A flexible plastic curtain closes the gap beside a window air conditioner. Its hem, 1.2 mm thick and 285 mm high, lies flat on the cabinet's sheet-steel side and needs something to hold it down evenly. Take the middle screw hole as datum. The cabinet has 3.2 mm holes there and 85 mm above and below, for screws of 4.2 mm with 8 mm heads. The hem's free edge is 7 mm behind the line of holes, and the curtain's first pleat begins 7.7 mm in front of it. In a gust the curtain pulls on the hem with about 10 N, spread over its height. The place is outdoors, in rain. Two go on each unit, 400,000 a year.

Three screw heads alone would hold the soft hem at three points and let it pucker between them. A stiff strip spreads their grip. I blank it from 1 mm galvanised steel and powder coat it for the rain.

It is 14 mm wide, 7 mm to each side of the holes, so it reaches the hem's free edge and stays off the first pleat. At 256 mm it covers most of the hem and runs 43 mm past the outer screws. Each of these ends carries 10 × 43 / 256 = 1.7 N. At the screw hole, where 9.2 mm of width is left, it bends at 1.7 × 21.5 / (9.2 × 1² / 6) = 24 MPa, so it stays flat. The three holes are 4.8 mm, to clear the screws, and the corners have a 2 mm radius so that they don't cut the hem.

CAD program (FreeCAD, mm):

```python
"""Curtain batten."""

import FreeCAD as App
import Part
from FreeCAD import Vector

STEEL = 1
CLEAR = 4.8
CURTAIN_SCREWS = (-85, 0, 85)
BATTEN_L, BATTEN_W, BATTEN_R = 256, 14, 2

batten = Part.makeBox(
    STEEL, BATTEN_W, BATTEN_L, Vector(-STEEL / 2, -BATTEN_W / 2, -BATTEN_L / 2)
)
corners = [e for e in batten.Edges if e.BoundBox.XLength > STEEL / 2]
batten = batten.makeFillet(BATTEN_R, corners)

holes = [
    Part.makeCylinder(CLEAR / 2, 3 * STEEL, Vector(-1.5 * STEEL, 0, z), Vector(1, 0, 0))
    for z in CURTAIN_SCREWS
]
result = batten.cut(holes)
Part.show(result)
```
